The lower end of a furnace's quartz tube sits in a steel seal sleeve. This part holds the sleeve, so that no force passes through the glass. Distances are from the tube's axis.

- Sleeve: 94 mm body, 125 mm flange underneath, M6 threads 47.2 mm to each side and 27.3 mm behind. It comes in from the front, already assembled, and must be centred before tightening.
- Support: a rail's top face, 210 to 270 mm behind, with nuts 225 and 255 mm behind.
- On top: a slide bed 132 mm wide, M6 threads 40 mm to each side, 235 mm behind; two ribs, M5 threads 59 mm to each side, 60, 130 and 200 mm behind.
- Below, on the right: a clamp post, M5 threads at 68 and 83 mm.
- From 209 mm back, walls leave 164 mm of width.
- Upward load on the axis: 510 N of vacuum plus 530 N of closing force.
- Yearly: 30.

The sleeve hangs 210 mm in front of its support and must go in from the front. That leads to a flat fork, cut from 12 mm precision plate in 6061-T6, whose faces need no milling.

The mouth is 95 mm wide, 0.5 mm clear of the sleeve, so the seal can be centred on the tube. The prongs run 10 mm past the axis, which puts metal over the sleeve's flange to the left and right of the load.

The plate does not carry 1,040 N x 0.225 m = 234 N m alone. It is the lower chord of a beam whose depth comes from the two ribs screwed on top.

The rear widens from 132 to 160 mm, because the rail's screws must stand outside the slide bed. The bed's own screws come from below and are sunk 7 mm, since their heads lie over the rail.

An ear on the right reaches 92 mm out to carry the clamp post.

The part in OpenSCAD (millimetres):

```openscad
// Tube fork.

$fn = 96;
eps = 0.01;

SIDES = [-1, 1];
PROFILE = 60;
CROSS_Y = 210;
BED_FACE = 22;
BED_T = 20;
LIFT_Y = 203;
END_SCREW_X = 40;
FORK_T = 12;
FORK_X = 66;
FORK_TIP = -10;
FORK_SCREWS = [for (x = [-73, 73], y = [15, 45]) [x, CROSS_Y + y]];
FORK_RIB_X = 59;
FORK_RIB_SCREWS = [60, 130, 200];
FLANGE_PCD = 109;
SLEEVE_D = 94;
FORK_ANGLES = [30, 150];
JAW_PIVOT = 68;
POST_SCREWS = [0, 15];
STOP_FINGER = [13, 21];
CLEAR = [[5, 5.5], [6, 6.6]];     // thread, clearance hole
CAP_HEAD = [[5, 8.5], [6, 10]];   // thread, head diameter

ear = JAW_PIVOT + STOP_FINGER[1] + 3;  // for the clamp's post

function polar(r, angle) = r * [cos(angle), sin(angle)];
function bolt_circle(d, angles) = [for (angle = angles) polar(d / 2, angle)];
function unit(v) = v / norm(v);

// The arc of radius r that rounds corner c between its neighbours p and n.
function corner_arc(p, c, n, r) =
    let (
        a = unit(p - c),
        b = unit(n - c),
        half = acos(a * b) / 2,
        centre = c + unit(a + b) * r / sin(half),
        from = c + a * r / tan(half) - centre,
        start = atan2(from[1], from[0]),
        turn = sign(a[1] * b[0] - a[0] * b[1]) * (180 - 2 * half),
        steps = ceil($fn * abs(turn) / 360)
    )
    [for (i = [0 : steps]) centre + polar(r, start + turn * i / steps)];

// A face through corners [u, v] or [u, v, radius].
module outline(points) {
    count = len(points);
    xy = [for (p = points) [p[0], p[1]]];
    polygon([
        for (i = [0 : count - 1])
            each len(points[i]) == 3
                ? corner_arc(xy[(i + count - 1) % count], xy[i], xy[(i + 1) % count], points[i][2])
                : [xy[i]]
    ]);
}

// Holes through the plate.
module drill(d, points) {
    for (p = points)
        translate([p[0], p[1], -eps])
            cylinder(d = d, h = FORK_T + 2 * eps);
}

// Screw holes with the heads sunk into the underside, or into the top.
module counterbore(thread, points, sink, top = false) {
    drill(lookup(thread, CLEAR), points);
    for (p = points)
        translate([p[0], p[1], top ? FORK_T - sink : -eps])
            cylinder(d = lookup(thread, CAP_HEAD) + 1, h = sink + eps);
}

// A plate whose front holds a seal sleeve.
module fork_outline(rear_x, rear_y) {
    half = [
        [FORK_X, FORK_TIP, 2],
        [FORK_X, rear_y[0], 9],
        [rear_x, rear_y[0], 3],
        [rear_x, rear_y[1], 3]
    ];
    outline(concat(half, [for (i = [3 : -1 : 0]) [-half[i][0], half[i][1], half[i][2]]]));
}

module sleeve_opening() {
    drill(SLEEVE_D + 1, [[0, 0]], $fn = 192);
    translate([-(SLEEVE_D + 1) / 2, FORK_TIP - eps, -eps])
        cube([SLEEVE_D + 1, -FORK_TIP + eps, FORK_T + 2 * eps]);
}

difference() {
    linear_extrude(FORK_T) {
        fork_outline(80, [CROSS_Y + 2, CROSS_Y + PROFILE]);
        outline([
            [FORK_X - 4, FORK_TIP],
            [ear, FORK_TIP, 3],
            [ear, 10, 6],
            [FORK_X, 40, 12],
            [FORK_X, 52],
            [FORK_X - 4, 52]
        ]);
    }
    sleeve_opening();
    drill(lookup(6, CLEAR), bolt_circle(FLANGE_PCD, FORK_ANGLES));
    counterbore(5, [for (u = POST_SCREWS) [JAW_PIVOT + u, 0]], 5, top = true);
    counterbore(6, [for (s = SIDES) [s * END_SCREW_X, LIFT_Y + BED_FACE + BED_T / 2]], 7);
    counterbore(5, [for (s = SIDES, y = FORK_RIB_SCREWS) [s * FORK_RIB_X, y]], 5);
    drill(lookup(6, CLEAR), FORK_SCREWS);
}
```
